The open channel along the middle of a firefighting robot's hull needs a tie between its two upright walls, near the leg pivots at each end; 240 are needed a year. The walls' facing sides stand 100 mm to each side of the centreline on a flat floor, and dirty water must run along that floor to 14 mm drain holes 70 mm to each side of the centreline. A tyre can push sideways with 300 N. At the rear a moving fork passes 31 mm above the floor. At the front an 8 mm upright plate, 25 mm high, butts against the middle of the tie. It brings a strap's forward pull of up to 1,350 N, which the tie shares with the floor and the hull's end wall. The hull is welded aluminium, and the channel stays wet in use.

The tie has to keep two walls apart, back up the strap's plate and let water past. A flat strip on edge does all three. I cut it from 3 mm 5052 sheet, the same alloy as a welded aluminium hull, and powder coat it after welding.

It is 200 mm long to meet both walls, and 25 mm high. That matches the plate that butts against it at the front and leaves 6 mm under the moving fork at the rear.

Two notches in the lower edge, 30 mm wide and 10 mm high, run from 55 to 85 mm off the centreline. They lie in line with the drains, so no water is dammed up. Their upper corners have a 4 mm radius. Between the notches 110 mm of edge is welded to the floor and passes on the tie's share of the strap's pull; that joint is to be tested.

Above a notch 15 mm of height remains. If one tie took the whole 300 N, the direct stress there would be 300 / (15 × 3.04) = 6.6 MPa. The shape is the same from both sides, so it fits either end.

The model, in FreeCAD:

```python
"""Cross member."""

import FreeCAD as App
import Part
from FreeCAD import Vector

T3 = 3.04
CHANNEL_Y = 100
CROSS_H = 25

member = Part.makeBox(T3, 2 * CHANNEL_Y, CROSS_H, Vector(-T3 / 2, -CHANNEL_Y, 0))

# Notches in the lower edge, 30 wide and 10 high, with rounded upper corners
for y in (-85, 55):
    notch = Part.makeBox(2 * T3, 30, 20, Vector(-T3, y, -10))
    corners = [e for e in notch.Edges if e.BoundBox.XLength > T3 and e.CenterOfMass.z > 9]
    member = member.cut(notch.makeFillet(4, corners))

result = member
Part.show(result)
```
